A headset socket in a phone detects its plug with a switch. This part is the still contact, and it links that contact to the main board.

- Datum: x from the socket's mouth, y from the plug axis toward this part's slot, z up from the underside. Seen from in front of the mouth, the slot is on the right.
- Slot: x 13.17 to 14.46, y 2.24 to 2.40, floor z 1.8, open at the top, z 5.2. From z 4.9 up, its outer wall slopes out at 35° as a lead-in, to y 2.61 at the top.
- The moving contact is across the axis. It presses toward the axis at x 12.85, y -1.42, z 4.66, with about 0.4 N.
- A housing wall at y -1.28, from x 13.4 rearward, can back the part there.
- The way across is a notch in the rear wall, open above z 4.1 and, beside the slot, above z 3.6. The body ends at x 15.2.
- The plug must never touch this part.
- Board pad: x 14.3, y -1.9, z 5.8 to 6.0 when closed.
- The part drops in from above, after the moving contact, which a 3 mm pin in the bore holds back meanwhile.
- -35 to 85 °C; 2,000,000 a year.

The slot and the contact point are on opposite sides of the plug. A strip therefore leaves the plate's rear edge, crosses behind the bore and turns forward along the far wall. Its outer face is at x 15.15, just inside the body's 15.2 mm length.

The strip leaves the plate 0.45 mm lower than it crosses. This keeps its first bend clear of the board leaf's neck, which stands directly above. Below the strip the plate steps in 0.3 mm, so the rear barb keeps plastic behind it.

The forward arm is 0.45 mm high and formed 2° further than it sits, so it lies hard against its wall. Its end overhangs the wall by about 0.9 mm. The contact presses about 0.5 mm out, where 0.4 N gives 0.4 × 0.5/(0.45 × 0.14²/6) = about 140 MPa.

It is stamped from 0.14 mm phosphor bronze, which suits the sprung board leaf too, and plated with nickel and gold.

CAD program (CadQuery, mm):

```python
"""Fixed switch terminal.

Built with x rearward from the board leaf's middle (the brief's x 14.3), y up from the housing's underside,
and z from the plate's back (the brief's y 2.4) toward the plug axis. The last line mirrors x, which then runs toward the mouth.
The forward arm is drawn as it sits, without the further 2° to which it is formed.
"""

import cadquery as cq

LENGTH = 15.2
HEIGHT = 5.2  # leaves a wall of 0.8 over and under the bore
T, END_R, ROOT_R = 0.14, 0.2, 0.15
BEND_R, TURN = 2 * T, 3 * T  # the least inner radius, and the room that a square bend takes
SWITCH_PLATE_Y = 2.4  # back of the plate, from the bore's axis
PLATE_TOP, SHOULDER_L = HEIGHT - 0.3, 0.3
FLARE = 35  # the shoulder, a tab on the plate's top edge, leans out along the slot's lead-in
SWITCH_FOOT = 1.8
LEAD = 0.15
BARB = 0.11
BARB_L = 0.3
STAGGER = 0.35
LEAF_W, LEAF_END_W, LEAF_BEND = 1.05, 0.95, HEIGHT  # a leaf's kink and tail stay off the board face over its whole travel
LAST_LEAF_X = 14.3
NEAR_FLAT, LEAF_RAMP, LEAF_SLOPE, KINK = 0.55, 2.2, 8, 13
SPOON_W, SPOON_L, RIDGE_H, CURL, TAIL, TAIL_R = 0.85, 1.1, 0.18, 42, 0.15, 0.25  # the crowned end of a leaf
RIDGE = 0, 0.85, 1, 0.95, 0.5, 0.2, 0.15  # its crown, in parts of RIDGE_H, from the step to the tip
STRIP_X, STRIP_TOP, STRIP_H, STRIP_DROP = LENGTH - 0.05, HEIGHT - 0.2, 0.85, 0.45  # the fixed strip across the rear
STRIP_ROOT = 0.3
STRIP_RAMP = 0.5
STRIP_STEP = 0.3  # below the strip its plate steps in, and leaves a wall for the rear barb
ANVIL_Y, ANVIL_X, ANVIL_H = 1.42, 12.5, 0.45  # back and end of its forward arm, on which the moving contact presses

front, shoulder_end = -1.1, -0.7
edge = STRIP_X - TURN - LAST_LEAF_X
rear = edge - STRIP_STEP


def plate_solid():
    """The base plate, with a chamfered foot, a barb on each edge, a neck for the leaf and a tongue."""
    left, right = -LEAF_W / 2, LEAF_W / 2
    low, high = SWITCH_FOOT + LEAD, SWITCH_FOOT + LEAD + BARB_L
    tongue_low = STRIP_TOP - STRIP_H - STRIP_DROP
    plate = (
        cq.Workplane("XY")
        .polyline([
            (front + LEAD, SWITCH_FOOT), (rear - LEAD, SWITCH_FOOT),
            (rear, low), (rear, low + STAGGER), (rear + BARB, high + STAGGER), (rear, high + STAGGER),
            (rear, tongue_low), (edge, tongue_low), (edge, PLATE_TOP),
            (right, LEAF_BEND), (left, LEAF_BEND), (left, PLATE_TOP),
            (front, PLATE_TOP), (front, high), (front - BARB, high), (front, low),
        ])
        .close()
        .extrude(T)
    )
    roots = [(left, PLATE_TOP), (edge, PLATE_TOP), (rear, tongue_low)]
    corners = [plate.edges(cq.selectors.NearestToPointSelector((x, y, T / 2))).val() for x, y in roots]
    return plate.newObject(corners).fillet(ROOT_R)


def bent(angle):
    """From the start of a bend to its end."""
    z = TURN if angle > 0 else -BEND_R
    return cq.Location((0, 0, z)) * cq.Location((0, 0, 0), (1, 0, 0), angle) * cq.Location((0, 0, -z))


def spoon():
    """A leaf's end, crowned across its whole width. Its ridge runs out over a curl into the rounded tip."""
    curled = cq.Location((0, SPOON_L, 0)) * bent(CURL)
    places = [cq.Location((0, SPOON_L * n / 4, 0)) for n in range(5)] + [curled, curled * cq.Location((0, TAIL, 0))]
    widths = [SPOON_W] * 5 + [SPOON_W - TAIL_R / 3, SPOON_W - 1.4 * TAIL_R]
    sections = []
    for at, width, rise in zip(places, widths, RIDGE):
        w, crown = width / 2, 2 * rise * RIDGE_H
        section = (
            cq.Workplane("XZ")
            .bezier([(-w, 0), (0, -crown), (w, 0)])
            .lineTo(w, T)
            .bezier([(w, T), (0, T - crown), (-w, T)])
            .close()
        )
        sections.append(section.val().moved(at))
    return cq.Solid.makeLoft(sections)


def add_arm(part, root, heading, edges, legs, end=None, end_r=0):
    """Bend by bend and leg by leg, from the plate's edge outward. A leg is its bend, length, left and right."""
    at = cq.Location((root[0], root[1], 0), (0, 0, 1), heading)
    left, right = edges
    for n, (bend, length, next_left, next_right) in enumerate(legs):
        if bend:
            z, turn = (TURN, 1) if bend > 0 else (-BEND_R, -1)
            curve = (
                cq.Workplane("XZ")
                .polyline([(left, 0), (right, 0), (right, T), (left, T)])
                .close()
                .revolve(abs(bend), (0, z), (turn, z))
            )
            part = part.union(curve.val().moved(at))
            at = at * bent(bend)
        if length:
            flat = (
                cq.Workplane("XY")
                .polyline([(left, 0), (right, 0), (next_right, length), (next_left, length)])
                .close()
                .extrude(T)
            )
            if end_r and n == len(legs) - 1:
                flat = flat.edges("|Z").edges(">Y").fillet(end_r)
            part = part.union(flat.val().moved(at))
        at = at * cq.Location((0, length, 0))
        left, right = next_left, next_right
    if end:
        part = part.union(end.moved(at))
    return part


part = plate_solid()

# The board leaf: over the board face, up a tapered ramp, and past a kink to its spoon.
root, end, step = [(-w / 2, w / 2) for w in (LEAF_W, LEAF_END_W, SPOON_W)]
leaf = [(90, NEAR_FLAT, *root), (-LEAF_SLOPE, LEAF_RAMP, *end), (-KINK, 0, *step)]
part = add_arm(part, (0, LEAF_BEND), 0, root, leaf, end=spoon())

# A strip that lies across the rear and turns forward along a wall. The plug never touches it.
strip, anvil = (-STRIP_TOP, STRIP_H - STRIP_TOP), (-STRIP_TOP, ANVIL_H - STRIP_TOP)
root = strip[0] + STRIP_DROP, strip[1] + STRIP_DROP
across = SWITCH_PLATE_Y + ANVIL_Y - 2 * TURN - STRIP_ROOT - STRIP_RAMP
forward = STRIP_X - TURN - STRIP_RAMP - ANVIL_X
legs = [
    (90, STRIP_ROOT, *root),
    (0, STRIP_RAMP, *strip),
    (0, across, *strip),
    (90, STRIP_RAMP, *anvil),
    (0, forward, *anvil),
]
part = add_arm(part, (edge, 0), -90, root, legs, end_r=END_R)

# A tab on the plate's top edge, which leans out along the slot's lead-in.
span = front, shoulder_end
part = add_arm(part, (0, PLATE_TOP), 0, span, [(-FLARE, SHOULDER_L, *span)])

result = part.mirror("YZ")
```
